Two of these swing in one slot of a pneumatic gripper and carry the customer's fingers. Datum: pivot axis, x outward, z up, jaw parallel.

- Pivot: hardened pin, 5.01 mm.
- Slot: 11.97 mm wide after coating, shared with a 0.2 mm shim; floor at z = -11.
- Swing: 2° inward to 20° outward.
- Drive: a hard round lobe of 5.94 to 5.98 mm, always at x = -13, moving from z = -3.96 (closed) to +1.01 (open). It pulls down with up to 390 N, which makes 5.2 Nm.
- A 5.94 mm rod moves along x = -15.5. The opposite jaw mirrors this one about that line.
- A 4 mm switch face at x = -15.5, z = -6 must stay uncovered when the jaw is open, and a second one at x = -15.5, z = 3 when it is closed.
- Fingers: two M4 screws, heads outside. Nothing may pass x = 7 with the jaw parallel, or z = 34.
- Greased; 2,000 a year. We have flat and cylindrical grinding.

The lobe rubs on a narrow line, so the jaw must be hard and accurate there. It is milled from 42CrMo4, hardened to 50 HRC, ground on flanks, bore and fork, and blackened.

A straight 6 mm fork, open at its end and 3.5 mm below the pivot, suits flat grinding and lets the jaw slide in over the lobe. The arm ends at 13.7 mm. With both jaws open, the lower prongs then pass 0.33 mm apart. A 3.3 mm radius scallop lets the rod through. The cut under the prong leans 50° from upright, to clear the lower switch. With the jaw open, it runs 2.1 mm from the centre of the 4 mm face and clears the rim by 0.1 mm; a 45° cut would run 1.8 mm away and cover 0.2 mm of the rim.

The flanks are 11.72 mm apart, which leaves 0.05 mm beside the shim. The 5.04 mm bore gives 0.03 mm of play on the pin.

The upright is 4.5 mm thick with two 4.5 mm finger holes at 9 mm pitch, counterbored 8 mm wide and 2.5 mm deep. At the lower hole the section modulus is about 13.5 mm³, so even the full 5.2 Nm gives about 390 MPa, well within the hardened steel.

CAD program (CadQuery, mm):

```python
"""Jaw. The right jaw as it stands when parallel, about its pivot."""

from math import cos, radians, sin, tan
import cadquery as cq

EDGE = 0.3  # edge break, and the lead-in of holes
PIVOT_X = 15.5
PIVOT_D = 5.04  # runs on the pin
JAW_W, JAW_T, JAW_TIP, JAW_HEEL = 11.72, 4.5, 26, 10
JAW_EDGE, JAW_CORNER = 0.4, 0.6
ARM_TOP, ARM_FLAT, ARM_FILLET = 5, 5.5, 3
ARM_L = 13.7  # both prongs end just past the lobe's line of contact, and leave the switches to the bar that carries the lobe
OPEN_ANGLE = 20
FORK_W, FORK_DROP, FORK_ROOT, FORK_R = 6, 3.5, 9.2, 2.6
CHIN_LAND, CHIN_ANGLE = 0.7, 50  # the lower prong is cut back, to clear the lower switch by 0.1 when the jaw is open; 45 would fall 0.2 short
SCALLOP_R = 3.3  # lets the rod pass the lower prong
FINGER_HOLE, FINGER_PITCH, FINGER_FROM_TIP = 4.5, 9, 6  # for M4 finger screws
FINGER_BORE, FINGER_EDGE = 8, 0.2
FINGER_BORE_DEPTH, FINGER_BORE_R = 2.5, 0.5
FINGER_HOLES = [JAW_TIP - FINGER_FROM_TIP, JAW_TIP - FINGER_FROM_TIP - FINGER_PITCH]


def corners(body, *points):
    """The edges across the jaw at these corners of its side, in x and z."""
    return body.newObject([body.edges(cq.selectors.NearestToPointSelector((x, 0, z))).val() for x, z in points])


def jaw_blank():
    """The jaw's side, in x and z from the pivot, over the jaw's width."""
    slope = tan(radians(OPEN_ANGLE))
    upper, lower = -FORK_DROP + FORK_W / 2, -FORK_DROP - FORK_W / 2
    chin = lower - CHIN_LAND
    body = (
        cq.Workplane("XZ", origin=(0, JAW_W / 2, 0))
        .polyline([
            (JAW_T, -JAW_HEEL), (JAW_T, JAW_TIP), (0, JAW_TIP), (0, ARM_TOP), (-ARM_FLAT, ARM_TOP),
            (-ARM_L, ARM_TOP - (ARM_L - ARM_FLAT) * slope), (-ARM_L, upper), (-FORK_ROOT, upper), (-FORK_ROOT, lower),
            (-ARM_L, lower), (-ARM_L, chin), (-ARM_L + (JAW_HEEL + chin) * tan(radians(CHIN_ANGLE)), -JAW_HEEL)])
        .close()
        .extrude(JAW_W)
    )
    body = corners(body, (0, ARM_TOP)).fillet(ARM_FILLET)
    body = corners(body, (-FORK_ROOT, upper), (-FORK_ROOT, lower)).fillet(FORK_R)
    body = corners(body, (JAW_T, -JAW_HEEL), (JAW_T, JAW_TIP), (0, JAW_TIP)).chamfer(JAW_CORNER)
    return corners(body, (-ARM_L, upper), (-ARM_L, lower)).chamfer(EDGE)


def scallop():
    """The rod's path when the jaw is open; it starts level with the lower prong's tip."""
    tip = ARM_L * sin(radians(OPEN_ANGLE)) - (FORK_DROP + FORK_W / 2) * cos(radians(OPEN_ANGLE))
    return (
        cq.Workplane("XY", origin=(-PIVOT_X, 0, tip))
        .circle(SCALLOP_R)
        .extrude(-JAW_HEEL)
        .rotate((0, 0, 0), (0, 1, 0), -OPEN_ANGLE)
    )


bore_floor = JAW_T - FINGER_BORE_DEPTH
finger_hole = (
    cq.Workplane("XY")
    .moveTo(JAW_T, 0)
    .lineTo(JAW_T, FINGER_BORE / 2 + EDGE)
    .lineTo(JAW_T - EDGE, FINGER_BORE / 2)
    .lineTo(bore_floor + FINGER_BORE_R, FINGER_BORE / 2)
    .tangentArcPoint((bore_floor, FINGER_BORE / 2 - FINGER_BORE_R), relative=False)
    .lineTo(bore_floor, FINGER_HOLE / 2)
    .lineTo(FINGER_EDGE, FINGER_HOLE / 2)
    .lineTo(0, FINGER_HOLE / 2 + FINGER_EDGE)
    .lineTo(0, 0)
    .close()
    .revolve(360, (0, 0, 0), (1, 0, 0))
)

jaw = (
    jaw_blank()
    .faces("|Y").edges().chamfer(JAW_EDGE)
    .faces("<Y").workplane(origin=(0, 0, 0)).hole(PIVOT_D)
)
# both mouths of the pivot hole
jaw = jaw.edges(cq.selectors.BoxSelector((-1, -JAW_W, -1), (1, JAW_W, 1))).chamfer(EDGE)
for z in FINGER_HOLES:
    jaw = jaw.cut(finger_hole.translate((0, 0, z)))
jaw = jaw.cut(scallop())

result = jaw
```
